Where a robot's sprocket hub leaves its bearing housing, a rubber lip seal for a 50 mm shaft keeps out water and grit, and this piece gives the lip a running surface that a yard mechanic can renew without scrapping the hub. The hub's neck is 45.05 mm in diameter and 13 long, measured from the face of the hub's flange, and the seal occupies the space from 2 to 10 mm from that face. The hub turns at up to 125 rpm either way in muddy water; 400 are needed a year.

Grit under the lip will cut a soft surface, and rust would cut the lip. So the sleeve is 420 stainless steel, turned from tube, hardened, then ground inside and out. The lip's track is plunge ground: a feed spiral would pump water past the seal in one direction of turning.

The bore is 45, so the neck holds it by 0.05 mm of interference. Even on a rigid hub that stretches it by only 0.05 / 45 × 200,000 = 220 MPa. With 50 outside, the wall is 2.5.

It is 12 mm long. Set against the flange, it reaches 2 mm past the seal on both sides and ends 1 mm short of the neck's end. Chamfers of 0.5 in the bore lead it onto the neck, but one outside wouldn't spare the lip. The hub is pushed in through the seal, whose lip is 1 to 2 mm narrower than the shaft until then, and with such a chamfer the sleeve's end would still be 49 across: its edge could cut the lip or fold it over. So its end away from the flange has a polished taper instead, 2 mm long at 30° to the axis, down to 47.7, which enters even a lip of 48. That stops where the seal begins.

Against the flange, the sleeve gives a puller no hold. A worn one is ground along its length until 0.5 mm is left over the neck, and split there with a chisel. That is 2 mm deep on the lip's track, but only 0.85 at the taper's thin end, where 2 would cut into the neck.

CAD program (FreeCAD, mm):

```python
"""Seal sleeve. The lip's track: hardened stainless steel, plunge ground, and split off the hub when worn"""

import FreeCAD as App
import Part
from FreeCAD import Vector

EDGE = 0.5  # lead-in chamfer
LIP_SEAL = (50, 68, 8)
HUB_NECK = 45
SEAL_SLEEVE_L = 12
LIP_TAPER = (47.7, 2)  # end diameter, length: 30 degrees, polished, at the end away from the hub's flange

stock = 0
bore = HUB_NECK - 2 * stock
outside = LIP_SEAL[0] + 2 * stock
width = SEAL_SLEEVE_L
edge = EDGE + stock

# Half the section of the ring along z.
# Square corners that face an end of the piece get the lead-in chamfer.
outline = Part.makePolygon([
    Vector(bore / 2 + edge, 0, 0),
    Vector(LIP_TAPER[0] / 2 + stock, 0, 0),
    Vector(outside / 2, 0, LIP_TAPER[1]),
    Vector(outside / 2, 0, width - edge),
    Vector(outside / 2 - edge, 0, width),
    Vector(bore / 2 + edge, 0, width),
    Vector(bore / 2, 0, width - edge),
    Vector(bore / 2, 0, edge),
    Vector(bore / 2 + edge, 0, 0),
])

ring = Part.Face(outline).revolve(Vector(0, 0, 0), Vector(0, 0, 1), 360)

result = ring
Part.show(result)
```
